At the back of a lifter's chassis, an upright steering tube stands between two beams. This part ties the tube's upper end to them. All positions are from the steering axis.

- Steering tube: 96 mm outside diameter, welded to this part.
- Beams: two upright plates 20 mm thick, 100 mm apart inside, with level tops. They end 70 mm behind the axis.
- A mast's rear face crosses 304 mm ahead at the height of the beam tops and leans back 17 degrees.
- Counterweights lie against the beams' outer faces from 35 mm ahead, and stand 10 mm above the beam tops.
- Two steering stops are welded on top, 45 to 60 mm from the centreline and 26 to 76 mm ahead.
- Loads from the rear wheel: 16 kN upward and 20 kN in any level direction.
- Quantity: 150 a year.

A flat plate on the beam tops closes the space between them and takes the level forces in its own plane. It is laser-cut from 12 mm S355.

The plate is 124 mm wide on beams that measure 140 mm over their outer faces. The 8 mm step on each side holds the weld inside the beam faces, clear of the counterweights. Round the tube it widens to 136 mm, which cuts the step to 2 mm at 30 mm ahead and 3 mm where the counterweights begin. The edge weld is therefore left out from 25 to 60 mm ahead on both sides, or it would stand out past the beam faces and hold the weights off. Beside the 96.2 mm hole about 18 mm of plate is left on each side, so 20 kN gives 20,000 / (2 × 18 × 12) = 46 MPa.

It runs from the beams' rear ends to 301 mm ahead, where its upper edge just meets the leaning mast. The stops stand directly on it, with their outer part above the beams.

CAD program (OpenSCAD, mm):

```openscad
// Deck.
//
// x runs forward from the machine's front axle, with the steering axis at x = -1550.
// The plate's underside, on the beam tops, is z = 0; PIVOT, BEAM_TOP and mast_x take heights from the floor.

$fn = 96;

MEDIUM = 12;
PIVOT = [-1370, 1305];
MAST_LEAN = 17;
MAST_DEEP = 180;
BEAM_REAR = -1620;
BEAM_TOP = 590;
DECK_HALF = 62;
STEER_X = -1550;
STEER_TUBE_D = 96;
eps = 0.01;

// Where a line that runs with the mast, so far ahead of its axis, is at height z.
function mast_x(z, ahead = 0) =
    PIVOT[0] + ((PIVOT[1] - z) * sin(MAST_LEAN) + ahead) / cos(MAST_LEAN);

front = mast_x(BEAM_TOP + MEDIUM, -MAST_DEEP / 2);

module plate() {
    difference() {
        linear_extrude(MEDIUM)
            polygon([
                [BEAM_REAR, -DECK_HALF],
                [STEER_X + 30, -DECK_HALF - 6],
                [STEER_X + 60, -DECK_HALF],
                [front, -DECK_HALF],
                [front, DECK_HALF],
                [STEER_X + 60, DECK_HALF],
                [STEER_X + 30, DECK_HALF + 6],
                [BEAM_REAR, DECK_HALF]
            ]);
        translate([STEER_X, 0, -eps])
            cylinder(d = STEER_TUBE_D + 0.2, h = MEDIUM + 2 * eps);
    }
}

plate();
```
